- Closes one end of a floor-standing oven's cabinet, below the deck. People pass it and may touch it.
- Datum: floor, z = 0; cabinet's middle, y = 0; the end's outside face, x = 0, with x counted inward.
- Beside it: two quarter-round corner strips, 50 mm outside radius and 2 thick. Their straight edges stand at y = ±485, flush with the end's outside face.
- Above it: the deck, with its underside at z = 816.
- Below it: the corner strips end at z = 20, which leaves room to reach the levelling castors. The panel's lower edge is free and lines up with them.
- Behind it: two bars close under the deck reach x = 24; the rest of the frame and the floor sheet begin at x = 50.
- It carries its own weight and chance knocks from feet and trolleys.
- No openings are needed at this end, and no screws should show.
- 25 cabinets a year, one each.

With no openings and hardly any load, this is a plain skin whose one weak place is its free lower edge. I laser-cut it from 2 mm DC01, the same thickness as the corner strips, so that the faces run flush. It measures 970 between the strips and 796 from z = 20 to the deck's underside.

The lower edge is folded inward by 20. The fold stiffens a 970 mm edge that nothing else holds, and it turns the cut edge away from shoes and hands. It ends 30 short of the frame, so it doesn't get in the way when the panel is offered up.

The panel is stitch-welded from behind to the corner strips and the deck, then powder-coated with the whole cabinet. That leaves no screws outside. One straight fold needs only the press brake's standard tools.

The part in OpenSCAD (millimetres):

```openscad
// Front panel.

$fn = 96;

CAB_W = 1070;
CAB_H = 800;
CORNER_R = 50;
FLOOR_GAP = 20;  // the skirt hides the castors
SKIN = 2;
DECK_T = 4;
HEM = 20;
TOP = FLOOR_GAP + CAB_H;
UNDER = TOP - DECK_T;
END_L = CAB_W - 2 * CORNER_R;

// Points on an arc about c, from angle a to angle b.
function arc(c, r, a, b) =
    let (n = ceil($fn * abs(b - a) / 360))
    [for (i = [0 : n]) let (t = a + (b - a) * i / n) c + r * [cos(t), sin(t)]];

// The section of the folded sheet: x up from the floor, y out of the panel.
module bent(t) {
    bend = [FLOOR_GAP + 2 * t, -2 * t];  // inside radius t, outside radius 2 * t
    polygon(concat(
        [[UNDER, 0]],
        arc(bend, 2 * t, 90, 180),
        [[FLOOR_GAP, -HEM], [FLOOR_GAP + t, -HEM]],
        arc(bend, t, 180, 90),
        [[UNDER, -t]]
    ));
}

// A panel with its outside on z = 0, y up from the floor, and its lower edge folded in.
module skin(length) {
    rotate([90, 0, 90])
        linear_extrude(height = length, center = true)
            bent(SKIN);
}

skin(END_L);
```
